A thumb catch locks our drawout breaker in the notches of its rails. Design its lever. Measure from the pivot, a 6 mm pin: x back, z up, y outward from the lever's middle plane.

- A thumb pad, 26 long, lies on top at x -73, z 45. About 10 N turns the lever 8°.
- On the outer face, a peg at x 76, z 3 lifts the catch bolt, which sits 7 deep in its notch.
- On the inner face, a peg at x 55, z -6 trips the breaker on the way, and one at x -10, z 27 takes the return spring.
- The pegs have 4 mm tails with rivet heads of 5.6.
- The shelf below, at z -16, must stop the lever at both ends of its swing. It ends at x 55.

A bracket's face is at y -2.2, and behind x 55 a side plate's is at y 3. Indoor use, 400 a year.

One flat lever can do all three jobs: lift the bolt, trip the breaker and find its own stops. So it is a single profile, laser cut from 4 mm mild steel and zinc plated. That thickness leaves 0.2 to the bracket and 1 to the side plate.

The bolt's peg is 76 from the pivot, so 8° raises the peg 76 x sin 8° = 10.6. The bolt sits only 7 deep, which leaves some lift for play between peg and bolt.

The lower edge forms both stops. At rest a flat toe, from x 36 to 46, stands on the shelf. In front of the pivot a heel hangs 2.9 above the shelf and lands on it after 8°. No stop pins are needed.

The top edge is flat for 26 under the thumb pad. The pivot hole is reamed to 6. The pegs' holes are 4, countersunk to 5.6 on the face away from each peg, so the tails can be riveted flush.

CAD program (build123d, mm):

```python
"""Catch lever. Position catch: the thumb lifts its bolt out of the rail's notch, and trips the breaker on the way."""

import math
from build123d import *

def polar(radius, degrees, origin=(0, 0)):
    return (origin[0] + radius * math.cos(math.radians(degrees)), origin[1] + radius * math.sin(math.radians(degrees)))


def bearing(origin, point):
    return math.degrees(math.atan2(point[1] - origin[1], point[0] - origin[0]))


def swung(point, degrees, pivot=(0, 0)):
    """A point of a lever, given from its pivot, after a turn about +y."""
    return polar(math.hypot(*point), bearing((0, 0), point) - degrees, pivot)


PLATE = 4
SHELF_Z = 184
PEG_TAIL = 4
PEG_RIVET = 5.6
CATCH_PIVOT = (-180, 200)
CATCH_SWING = -8
CATCH_PAD = (-73, 45)
BOLT_PEG = (76, 3)
CATCH_PEG = (-10, 27)
INTERLOCK_PEG = (55, -6)
CUT = Mode.SUBTRACT


def outline(*points):
    """A polygon; a third number rounds that corner."""
    with BuildSketch() as sketch:
        corners = [p[:2] for p in points]
        clockwise = sum(a[0] * b[1] - a[1] * b[0] for a, b in zip(corners, corners[1:] + corners[:1])) < 0
        Polygon(*(corners[::-1] if clockwise else corners), align=None)
        for u, v, radius in (p for p in points if len(p) == 3):
            fillet(sketch.vertices().sort_by_distance((u, v, 0))[0], radius)
    return sketch.sketch


def discs(diameter, *centres):
    with BuildSketch() as sketch:
        with Locations(*(centres or [(0, 0)])):
            Circle(diameter / 2)
    return sketch.sketch


PLANES = {"x": Plane.YZ, "y": Plane.XZ, "z": Plane.XY}
X, Y, Z = Vector(1, 0, 0), Vector(0, 1, 0), Vector(0, 0, 1)
WAYS = {"x": X, "y": Y, "z": Z}


def pad(sketch, axis, start, end, mode=Mode.ADD, draft=0):
    """Extrudes a sketch along an axis; it lies in (y, z), (x, z) or (x, y). Draft narrows it toward the end."""
    plane = Plane(WAYS[axis] * start, PLANES[axis].x_dir, PLANES[axis].z_dir)
    faces = (plane * sketch).faces()
    way = WAYS[axis] * math.copysign(1, end - start)
    extrude([f if f.normal_at().dot(way) > 0 else -f for f in faces], abs(end - start), dir=way, taper=draft, mode=mode)


def holes(diameter, centres, axis, start=-600, end=600, draft=0):
    pad(discs(diameter, *centres), axis, start, end, CUT, draft)


def peg_holes(centres, face, back):
    """Holes for riveted pegs that stand on y = face, countersunk at y = back."""
    with Locations(*[Plane((x, back, z), z_dir=(0, back - face, 0)) for x, z in centres]):
        CounterSinkHole(PEG_TAIL / 2, PEG_RIVET / 2, abs(back - face), 90)


shelf, (pad_x, pad_z) = SHELF_Z - CATCH_PIVOT[1], CATCH_PAD
with BuildPart() as part:
    pad(outline((pad_x - 13, pad_z), (pad_x + 13, pad_z), (-4, 35, 6), (14, 12, 10), (BOLT_PEG[0] + 7, 10, 5), (BOLT_PEG[0] + 7, -3, 5), (64, -12), (50, -12),
                (46, shelf), (36, shelf), (30, -10), swung((-20, shelf), -CATCH_SWING), (pad_x - 13, pad_z - 14, 4)), "y", -PLATE / 2, PLATE / 2)
    holes(6, [(0, 0)], "y")
    peg_holes([CATCH_PEG, INTERLOCK_PEG], -PLATE / 2, PLATE / 2)
    peg_holes([BOLT_PEG], PLATE / 2, -PLATE / 2)

result = part.part
```
